This bracket carries the hinge of a bag sealer's pressing arm; 50,000 are needed a year. From the axis of its 4 mm pin, the flat seat lies 11 mm below, with two 7.2 mm holes through its 2.5 mm wall, 2.5 mm ahead and 18 mm to each side, over M4 threads. The arm is 43.4 mm wide over its 16 mm hubs, with a spring washer in each that stands 1.2 mm out when free and presses with 25 N when squeezed to 0.35 mm; its tail, 29.3 mm wide, sweeps a radius of 11.3 mm but gets no lower than 10.3 mm below the pin, and a 1.9 mm lever leg passes 8 mm or more ahead of the pin, 10.9 mm to the near side. Sealing pulls the pin up with 43 N. Swung back to 110°, the arm must rest with its flat heel on a plane 5.4 mm from the axis that falls 55° to the rear, and can be pushed against it with 2.4 N m.

The hardest case is the arm pushed back: 2.4 N m at roughly 6 mm from the pin is about 400 N. That asks for a stiff material, and the shape asks for a mould, so the bracket is injection moulded in glass-filled nylon.

Two ears, 4 mm thick at the root, stand 44 mm apart, which leaves the spring washers pressed with about 25 N each. Side pins in the mould form the 4.2 mm holes in line.

The stop is a solid block 18 mm wide on the base, with its face cut to the heel's 55° plane, so the push goes into it as compression. Beside it the 2.5 mm base is open, because the arm's tail swings lower than the base's top face. A notch in the front edge clears the lever.

Hollow pegs of 7 mm drop into the seat's holes and locate the bracket, so the countersunk M4 screws inside them only have to clamp. They are DIN 965 screws, with 7.5 mm heads: ISO 7046 heads are up to 8.4 mm across, and the ears stand only 4 mm from the screws' axes. The countersinks are 7.8 mm wide and start 0.5 mm below the base's top face, which leaves the heads 0.2 mm below that face. In 7.5 mm countersinks that start at the face, the heads would stand up to 0.45 mm into the 0.5 mm gap under the hubs. A low rib stiffens the rear edge.

The model, in FreeCAD:

```python
"""Hinge bracket."""

import math

import FreeCAD as App
import Part
from FreeCAD import Vector

WALL = 2.5
SEAT_Z = 90
PIN_X = 264.5
PIN_Z = 101
LIFTED, STOP_W, STOP_H, TAIL_WINDOW = 110, 18, 5, (-0.7, 8, 14.8)  # the arm swung back, the block that stops its heel, and the opening for its tail
PIN_HOLE = 4.2
EAR_IN, EAR_OUT, EAR_TOP, EAR_R, EAR_FRONT, EAR_REAR, BASE_T = 22, 26, 7, 10, -11.5, 13.5, 2.5
EAR_FRONT_LEAN, EAR_REAR_LEAN = 10, 38
HINGE_SCREWS, HINGE_HEAD_D, PEG_D = [(PIN_X - 2.5, side * 18) for side in (-1, 1)], 7.5, 7  # countersunk, through hollow pegs that locate the bracket
CSK_D, CSK_SINK = HINGE_HEAD_D + 0.3, 0.5  # the countersinks start below the floor, as DIN 965 heads have a rim up to 0.45 high
ARM_LOW = -8
HEEL_X = 1
HEEL_ANGLE = 55
HEEL = App.Placement(Vector(HEEL_X, 0, ARM_LOW), App.Rotation(Vector(0, 1, 0), -HEEL_ANGLE))
STEEL_T = 1.9
LEVER_HALF = 11.8
LEG_REAR = -8.5
LEVER_Y = -LEVER_HALF + STEEL_T / 2


def crown(angle):
    """The point (x, z) at an angle on the round top of the ears."""
    a = math.radians(angle)
    return Vector(EAR_R * math.cos(a), EAR_OUT, EAR_TOP - EAR_R + EAR_R * math.sin(a))


def tapered_block(length, width, height, inset_x, inset_y):
    """A block centred on the origin, its top drawn in by the insets on each side."""
    x, y = length / 2, width / 2
    block = Part.makeWedge(-x, 0, -y, inset_y - y, inset_x - x, x, height, y, y - inset_y, x - inset_x)
    block.rotate(Vector(0, 0, 0), Vector(1, 0, 0), 90)
    return block


low, (front, rear, half) = SEAT_Z - PIN_Z, TAIL_WINDOW
floor = low + BASE_T

lifted_heel = Part.makeBox(60, 60, 30, Vector(-30, -30, 0))
lifted_heel.Placement = App.Placement(Vector(0, 0, 0), App.Rotation(Vector(0, 1, 0), LIFTED)) * HEEL
inset = STOP_H * math.tan(math.radians(2))
stop = tapered_block(2 * STOP_H, STOP_W, STOP_H, inset, inset)
stop.translate(Vector(0, 0, low))
stop = stop.cut(lifted_heel)

lean = (EAR_TOP - low) * math.tan(math.radians(1))
section = [
    (-EAR_OUT, low),
    (EAR_OUT, low),
    (EAR_OUT - lean, EAR_TOP + 1),
    (EAR_IN + lean, EAR_TOP + 1),
    (EAR_IN, floor),
    (-EAR_IN, floor),
    (-EAR_IN - lean, EAR_TOP + 1),
    (lean - EAR_OUT, EAR_TOP + 1),
]
points = [Vector(-2 * EAR_REAR, y, z) for y, z in section]
channel = Part.Face(Part.makePolygon(points + points[:1])).extrude(Vector(4 * EAR_REAR, 0, 0))
inner_corners = [
    e for e in channel.Edges
    if abs(e.CenterOfMass.x) < 0.01 and abs(e.CenterOfMass.z - floor) < 0.01
]
channel = channel.makeFillet(0.5, inner_corners)

# stiffening rib
section = [
    (EAR_REAR - 3.1, floor),
    (EAR_REAR - 0.6, floor),
    (EAR_REAR - 1.6, floor + 3),
    (EAR_REAR - 3, floor + 3),
]
points = [Vector(x, EAR_IN + 1, z) for x, z in section]
rib = Part.Face(Part.makePolygon(points + points[:1])).extrude(Vector(0, -2 * (EAR_IN + 1), 0))

top_rear, top_front = crown(EAR_REAR_LEAN), crown(180 - EAR_FRONT_LEAN)
top = Part.Arc(top_rear, crown((EAR_REAR_LEAN + 180 - EAR_FRONT_LEAN) / 2), top_front).toShape()
sides = Part.makePolygon([
    top_front,
    Vector(EAR_FRONT, EAR_OUT, low),
    Vector(EAR_REAR, EAR_OUT, low),
    Vector(EAR_REAR - 0.1, EAR_OUT, floor),
    top_rear,
])
bracket = Part.Face(Part.Wire([top] + sides.Edges)).extrude(Vector(0, -2 * EAR_OUT, 0))
bracket = bracket.common(channel).fuse(rib).removeSplitter()

faces = sorted(bracket.Faces, key=lambda f: f.CenterOfMass.y)
ear_edges = [e for f in (faces[0], faces[-1]) for e in f.Edges if e.CenterOfMass.z > floor]
bracket = bracket.makeFillet(0.8, ear_edges)

# room for the lever
room_x = LEG_REAR + 1.5 - EAR_FRONT
lever_room = Part.makeBox(
    2 * room_x, 5.5, 4 * BASE_T, Vector(EAR_FRONT - room_x, LEVER_Y - 5.5 / 2, low - 2 * BASE_T)
)

corner_r = 3.5
flare = BASE_T * math.tan(math.radians(1))
length, width = rear - front, 2 * half
corners = []
for side_x, side_y, turn in [(1, 1, 0), (-1, 1, 90), (-1, -1, 180), (1, -1, 270)]:
    centre = Vector(side_x * (length / 2 - corner_r), side_y * (half - corner_r), 0)
    corner = Part.makeCone(corner_r, corner_r + flare, BASE_T, centre, Vector(0, 0, 1), 90)
    corner.rotate(centre, Vector(0, 0, 1), turn)
    corners.append(corner)
window = tapered_block(length, width - 2 * corner_r, BASE_T, -flare, 0)
window = window.multiFuse(
    [tapered_block(length - 2 * corner_r, width, BASE_T, 0, -flare)] + corners
).removeSplitter()
window.translate(Vector((front + rear) / 2, 0, low))

bracket = bracket.cut(lever_room).cut(window).fuse(stop).removeSplitter()

# pegs, with clearance for the screw heads above the sunk countersinks
down = Vector(0, 0, -1)
for x, y in HINGE_SCREWS:
    seat = Vector(x - PIN_X, y, floor - CSK_SINK)
    peg = Part.makeCylinder(PEG_D / 2, BASE_T + WALL - 0.2 - CSK_SINK, seat, down)
    head_room = Part.makeCylinder(CSK_D / 2, EAR_TOP - low, seat)
    countersink = Part.makeCone(CSK_D / 2, 0, CSK_D / 2, seat, down)
    hole = Part.makeCylinder(4.3 / 2, BASE_T + WALL, seat, down)
    bracket = bracket.fuse(peg).cut(head_room).cut(countersink).cut(hole)

pin = Part.makeCylinder(PIN_HOLE / 2, 2 * EAR_OUT, Vector(0, EAR_OUT, 0), Vector(0, -1, 0))

result = bracket.cut(pin).removeSplitter()
Part.show(result)
```
